Body of a vacuum gripper for 20 kg cartons, 500 a year. Datum: the middle of its underside, x lengthwise.

- Below: 32 suction cups with G1/8 threads, eight along x at 42 pitch and four across at 50. All need vacuum, up to 0.7 bar.
- Above, at z = 52: a plate with eight M5 screws at x = ±42 and ±78, y = ±27, which reach 7 deep.
- Ends, at x = ±160: covers with seven M4 screws each, 26 ± 21 high: at y = ±27 and ±87 in the upper row, 0 and ±87 in the lower.
- Inside, at mid-height from the +x end: an ejector cartridge 105 long, whose nose stands 5.8 mm out into the cover and takes in the compressed air. In the bar it draws air over the first 42 mm, where it is 20 across and ends in a 25 mm collar. Behind that, a tail of 22 x 10 seals in a bore, and a 16 mm nozzle blows to the far end.

The load, with its acceleration, is 300 N.

Everything but the holes runs lengthwise, so an extrusion in 6063 gives chambers, duct and bosses at once. The bar is 320 x 184 x 52: the outer cup rows at ±75 need the width.

A middle web carries a 21 mm duct for the exhaust, with a vacuum chamber on each side. At the ejector's end I bore 30 mm wide and 42 deep. That cuts away the duct's wall, so the cartridge draws from both chambers. Behind it a 22 mm bore takes the tail.

Walls are 2.5 mm above and below and 3.3 at the sides, where a groove 12 high along the middle leaves 2.5. The widest free span on top is about 50 mm. At 0.07 N/mm2 it bends with 0.07 x 50² / 12 = 15 N mm per mm, or 14 MPa, which is little.

The walls are thicker at the threads: strips 5 thick along the cup rows, pads 13 deep that keep the M5 holes blind and tight, and 9 mm bosses for the end screws.

CAD program (build123d, mm):

```python
"""Gripper bar."""

from types import SimpleNamespace as Sizes
from build123d import *

LEAD = 0.5  # lead-in chamfer
G18, G12 = 9.73, 20.96  # G1/8 and G1/2, ISO 228
PITCH = {2: 0.4, 3: 0.5, 4: 0.7, 5: 0.8, 6: 1, 8: 1.25, G18: 0.907, 10: 1.5, 12: 1.75, G12: 1.814}
ADAPTER_ROW = 27
ADAPTER_BOLTS = [(x, side * ADAPTER_ROW) for x in (-78, -42, 42, 78) for side in (-1, 1)]
BAR, BAR_CORNER = (320, 184, 52), 4
BAR_WALL, BAR_SIDE, BAR_BOSS, BAR_PAD, CUP_STRIP = 2.5, 3.3, 9, 13, (15, 5)
DUCT, SUCTION_ROOM = 21, (30, 42)  # the exhaust duct in the bar's web, and how wide and far it is milled back round the ejector
END_BOLTS = (87, 21)
EJECTOR = Sizes(nose=(14, 5), body=20, collar=(25, 2), tail=(22, 10), diffuser=16, length=105, cord=1.5, play=0.2)  # the bought cartridge
CUP_GRID = (8, 4)
CUP_PITCH = (42, 50)
UP = (Align.CENTER, Align.CENTER, Align.MIN)
DOWN = (Align.CENTER, Align.CENTER, Align.MAX)
FLIP = Rot(180, 0, 0)


def turn(*corners, at=Plane.XY, mode=Mode.ADD):
    """Revolves corners (diameter, z) about z; a third figure chamfers that corner, or rounds it if negative."""
    with BuildSketch(Plane(at.origin, at.x_dir, -at.y_dir)) as half:
        with BuildLine():
            Polyline([(c[0] / 2, c[1]) for c in corners], close=True)
        make_face()
        for d, z, size in (c for c in corners if len(c) == 3):
            corner = half.vertices().sort_by_distance((d / 2, z, 0))[0]
            chamfer(corner, size) if size > 0 else fillet(corner, -size)
    revolve(half.sketch, Axis(at.origin, at.z_dir), mode=mode)


def plain(at, d, depth, through=True, sink=0, seat=None, ream=False):
    """Drilled holes; sink is a countersink's diameter, seat a counterbore's diameter and depth."""
    return Sizes(at=at, d=d, depth=depth, through=through, sink=sink, seat=seat, ream=ream, tap=0)


def tapped(at, d, depth, through=False, pitch=None, seat=None):
    pitch = pitch or PITCH[d]
    holes = plain(at, round((d - pitch) * 20) / 20, depth if through else depth + 2 * pitch, through, seat=seat)
    holes.tap, holes.tap_depth, holes.pitch = d, depth, pitch
    return holes


def drill(*patterns):
    for h in patterns:
        steps = [h.seat] * bool(h.seat) + [(h.tap, h.tap_depth) for _ in range(bool(h.tap))]
        if not (h.tap and h.through):
            steps.append((h.d, h.depth))
        with BuildPart(mode=Mode.PRIVATE) as cutter:
            for d, depth in steps:
                with Locations((0, 0, -depth)):
                    Cylinder(d / 2, depth + LEAD, align=UP)
            if h.sink:
                with Locations((0, 0, LEAD)):
                    Cone(0, h.sink / 2 + LEAD, h.sink / 2 + LEAD, align=DOWN)
        with Locations(*h.at):
            add(cutter.part, mode=Mode.SUBTRACT)


def lead_in(mouth, d):
    turn((0, 0), (d + 2 * LEAD, 0), (d, -LEAD), (0, -LEAD), at=Plane(mouth), mode=Mode.SUBTRACT)


def bar_end(way, out=0):
    """The middle of an end of the gripper's bar, whose underside is z = 0; z points outwards and x across."""
    return Plane((way * (BAR[0] / 2 + out), 0, BAR[2] / 2), x_dir=(0, way, 0), z_dir=(way, 0, 0)).location


def end_bolts(z):
    """In the corners, the adapter's pads and the foot of the web: the upper row's middle stays free for the compressed air, which comes down through the cover at +x."""
    x, y = END_BOLTS
    return [Pos(u, y, z) for u in (-x, -ADAPTER_ROW, ADAPTER_ROW, x)] + [Pos(u, -y, z) for u in (x, 0, -x)]


def bar_section():
    """The extrusion: two vacuum chambers beside a web that carries the exhaust duct, with bosses for the end screws, a strip for each row of cups and two pads for the adapter's blind threads."""
    _, w, h = BAR
    with BuildSketch() as chamber:
        Rectangle(w - 2 * BAR_SIDE, h - 2 * BAR_WALL)
        Rectangle(BAR_WALL, h, mode=Mode.SUBTRACT)
        Circle(DUCT / 2 + BAR_WALL, mode=Mode.SUBTRACT)
        with Locations(*end_bolts(0)):
            Rectangle(BAR_BOSS, BAR_BOSS, mode=Mode.SUBTRACT)
        with Locations((0, -h / 2)), GridLocations(CUP_PITCH[1], 0, CUP_GRID[1], 1):
            Rectangle(CUP_STRIP[0], 2 * CUP_STRIP[1], mode=Mode.SUBTRACT)
        with Locations((-ADAPTER_ROW, h / 2), (ADAPTER_ROW, h / 2)):
            Rectangle(BAR_BOSS + 1, 2 * BAR_PAD, mode=Mode.SUBTRACT)
        fillet(chamber.vertices(), 1)
    with BuildSketch() as section:
        RectangleRounded(w, h, BAR_CORNER)
        with GridLocations(w, 0, 2, 1):
            Rectangle(1.6, 12, mode=Mode.SUBTRACT)
        add(chamber.sketch, mode=Mode.SUBTRACT)
        Circle(DUCT / 2, mode=Mode.SUBTRACT)
    return section.sketch


def cup_places():
    return [at * FLIP for at in GridLocations(*CUP_PITCH, *CUP_GRID).local_locations]


def gripper_bar_holes():
    return Sizes(cups=tapped(cup_places(), G18, CUP_STRIP[1], through=True), adapter=tapped([Pos(x, y, BAR[2]) for x, y in ADAPTER_BOLTS], 5, 8.5),
                 ends=tapped([bar_end(way) * at for way in (1, -1) for at in end_bolts(0)], 4, 12),
                 ejector=plain([bar_end(1)], EJECTOR.tail[0], SUCTION_ROOM[1] + EJECTOR.tail[1] + 2, through=False, seat=SUCTION_ROOM))  # H8; the chambers meet in its room


with BuildPart() as part:
    extrude(bar_end(-1) * bar_section(), BAR[0], dir=(1, 0, 0))
    drill(*vars(gripper_bar_holes()).values())
    lead_in(bar_end(1, -SUCTION_ROOM[1]), EJECTOR.tail[0])

result = part.part
```
